Equipment racks stand on two raised rails along a robot's deck. This is the left one; the right is its mirror image. We build 100 vehicles a year.

Use the front M6 screw on the deck as datum: x outboard, y rearward, z up from the deck's top. Screws follow every 286 mm, five in all. Round spacers, 12 mm across and 20 mm high, stand on the deck round each screw. The racks need a flat top at z 22.

A removable hatch reaches to x -66. The deck ends at x 52, y -15 and y 1,160. Its front outer corner is cut off from x 16, y -15 to x 52, y 51; a separate gusset closes the rail there.

A rack foot may press with 1.5 kN midway between two screws. Rain, boots and ratchet straps are normal.

A flat strip would sag between the screws, so the rail is folded as an upside-down channel. The material is 5052-H32 aluminium, 2 mm, laser-cut and bent.

The top is 76 mm wide, from x -60 to 16, and leaves the hatch 6 mm. Under it the sheet rests on the spacers: 20 + 2 = 22 mm. The inner wall drops straight to the deck. The outer face slopes down to the deck's edge at x 52, so straps and boots slide off instead of catching.

Taken as a beam between two screws, 1.5 kN x 286 / 4 makes 107 Nm. The channel's section modulus is about 690 mm3, so the stress is roughly 155 MPa. The alloy yields near 190 MPa, so this is the limit for a single foot.

End walls fold down at both ends. The sloping face's front edge runs back from y -15 at the top to y 51 at its foot, along the deck's cut corner. The screw holes are 6.6 mm.

The part in CadQuery (millimetres):

```python
"""Left rail, in the vehicle's coordinates.

The axes point as in the brief, but its datum, the front screw on the deck's top, lies here at x 220, y -55, z 538.
"""

from math import atan2, cos, degrees, hypot, radians, sin, tan
import cadquery as cq

TUBE = 25
SKIN_T = 1.5
FRAME_TOP = 531.5
TOP_X = 220
CLEAR = {3: 3.4, 4: 4.5, 5: 5.5, 6: 6.6, 8: 9, 10: 11}
GASKET_GAP = 2
SIDE_X, SKIN_TOP = TOP_X + TUBE / 2 + GASKET_GAP + SKIN_T, FRAME_TOP + SKIN_T
NOSE_Y = -70
DECK_T = 3
DECK_HALF = 272
DECK_CLIP_Y = -4
DECK_Z = SKIN_TOP + GASKET_GAP
DECK_TOP = DECK_Z + DECK_T
RAIL_TOP, RAIL_IN, RAIL_T, RAIL_REAR = 560, 160, 2, 1105
RAIL_SCREW_Y = [-55 + 286 * k for k in range(5)]

BEND_IN = RAIL_T  # inside radius of the bends
BEND_OUT = BEND_IN + RAIL_T
SEAM = RAIL_T + 0.2  # the walls stop this far from their common corner
RELIEF = RAIL_T  # the bends stop this far from the ends of the flat top


def block(low, high):
    """A box between two opposite corners."""
    return cq.Workplane("XY", origin=low).box(*[b - a for a, b in zip(low, high)], centered=False)


def bend(plane, origin, u, angle, length):
    """A bend that leaves the flat top at u and turns down by the angle, towards +u if positive."""
    def point(radius, turn):
        return u + radius * sin(radians(turn)), RAIL_TOP - BEND_OUT + radius * cos(radians(turn))

    return (
        cq.Workplane(plane, origin=origin)
        .moveTo(*point(BEND_OUT, 0))
        .threePointArc(point(BEND_OUT, angle / 2), point(BEND_OUT, angle))
        .lineTo(*point(BEND_IN, angle))
        .threePointArc(point(BEND_IN, angle / 2), point(BEND_IN, 0))
        .close()
        .extrude(length)
    )


# The eaves slope from the top's outer edge down to the deck
eaves_run, eaves_drop = DECK_HALF - SIDE_X, RAIL_TOP - DECK_TOP - RAIL_T
eaves_width = hypot(eaves_run, eaves_drop)
eaves_angle = degrees(atan2(eaves_drop, eaves_run))
setback = BEND_OUT * tan(radians(eaves_angle / 2))

# Flat top, between the bends
x0, x1 = RAIL_IN + BEND_OUT, SIDE_X - setback
y0, y1 = NOSE_Y + BEND_OUT, RAIL_REAR - BEND_OUT
wall_top = RAIL_TOP - BEND_OUT

top = (
    block((x0, y0, RAIL_TOP - RAIL_T), (x1, y1, RAIL_TOP))
    .faces(">Z")
    .workplane(origin=(0, 0, RAIL_TOP))
    .pushPoints([(TOP_X, y) for y in RAIL_SCREW_Y])
    .hole(CLEAR[6])
)

inner_wall = block((RAIL_IN, NOSE_Y + SEAM, DECK_TOP), (RAIL_IN + RAIL_T, RAIL_REAR - SEAM, wall_top))
front_wall = block((RAIL_IN + SEAM, NOSE_Y, DECK_TOP), (SIDE_X, NOSE_Y + RAIL_T, wall_top))
rear_wall = block((RAIL_IN + SEAM, RAIL_REAR - RAIL_T, DECK_TOP), (SIDE_X, RAIL_REAR, wall_top))

eaves = (
    cq.Workplane(cq.Plane(
        origin=(SIDE_X, NOSE_Y, RAIL_TOP),
        xDir=(eaves_run, 0, -eaves_drop),
        normal=(eaves_drop, 0, eaves_run),
    ))
    .polyline([
        (setback, (DECK_CLIP_Y - NOSE_Y) * setback / eaves_width),
        (eaves_width, DECK_CLIP_Y - NOSE_Y),
        (eaves_width, RAIL_REAR - NOSE_Y),
        (setback, RAIL_REAR - NOSE_Y),
    ])
    .close()
    .extrude(-RAIL_T)
)

along_y, along_x = y1 - y0 - 2 * RELIEF, x1 - x0 - 2 * RELIEF
rail = (
    top
    .union(bend("XZ", (0, y1 - RELIEF, 0), x0, -90, along_y))
    .union(inner_wall)
    .union(bend("XZ", (0, y1 - RELIEF, 0), x1, eaves_angle, along_y))
    .union(eaves)
    .union(bend("YZ", (x0 + RELIEF, 0, 0), y0, -90, along_x))
    .union(front_wall)
    .union(bend("YZ", (x0 + RELIEF, 0, 0), y1, 90, along_x))
    .union(rear_wall)
)

result = rail
```
